- A finger that leads a card file box, 60 mm thick, into a robot's gripping tool. One on each side, 80 a year.
- Datum: x 0 is the tool's middle plane; y runs back from the tool's axis, with the mouth at y -208.
- It lies against the inside of a side frame at x 38. The frame is 3.04 thick and ends at y -102 at this height.
- Two M3 x 8 countersunk screws come through the frame, at y -88 and -12, on the finger's centre line.
- The box may arrive 4 mm off centre. Once inside it should have 1 to 2 mm a side.
- It must not reach past the mouth.
- Load: 20 N sideways at the tip.
- Staff may touch it, so no sharp edges.

The frame ends 94 mm short of where the finger has to start guiding, so stiffness at the tip matters most. A bar of 14 x 6.35 mm in 6061 bends 20 x 94³ / (3 x 69,000 x 299) = 0.27 mm under 20 N. At 3.04 mm thick it would bend about 2.4 mm, more than the box's play.

The same 6.35 mm brings its inner face to x 31.65, which leaves the box 1.65 mm a side. At the tip a ramp, 3 mm over 15, opens that to 4.65 mm for a box that arrives off centre.

The outline, 194 mm long with R3 corners, is laser-cut from plate and the ramp is ground. Two tapped holes take the frame's screws, so no head stands in the box's way. Tumbling rounds the edges, and the tip stops 12 mm inside the mouth.

The model, in OpenSCAD:

```openscad
// Upper box guide. A blunt finger on the inside of a frame, which it lies against at z = 0. Its x is the tool's y, and its z runs from the frame's face, at the tool's x 38, toward the tool's middle. Its ramp leads the box in, and it stays within the tool.

$fn = 96;

PLATE = 6.35;
FINGER_H = 14;
FINGER_TIP = -196;
FINGER_SCREWS = [-88, -12];
FINGER_RAMP = [15, 3];
eps = 0.5;

// A thread through a wall.
module tap(size, depth) {
    translate([0, 0, -eps])
        cylinder(d = size, h = depth + 2 * eps);
}

module rectangle(u, v, radius) {
    offset(r = radius)
        offset(delta = -radius)
            translate([u[0], v[0]])
                square([u[1] - u[0], v[1] - v[0]]);
}

module box_guide_blank() {
    difference() {
        linear_extrude(PLATE)
            rectangle([FINGER_TIP, FINGER_SCREWS[1] + 10], [-FINGER_H / 2, FINGER_H / 2], 3);
        for (x = FINGER_SCREWS)
            translate([x, 0, 0])
                tap(3, PLATE);
    }
}

module ramp() {
    run = FINGER_RAMP[0];
    fall = FINGER_RAMP[1];
    rotate([90, 0, 0])
        linear_extrude(2 * FINGER_H, center = true)
            polygon([
                [FINGER_TIP - run, PLATE - 2 * fall],
                [FINGER_TIP + 2 * run, PLATE + fall],
                [FINGER_TIP - run, PLATE + fall]
            ]);
}

difference() {
    box_guide_blank();
    ramp();
}
```
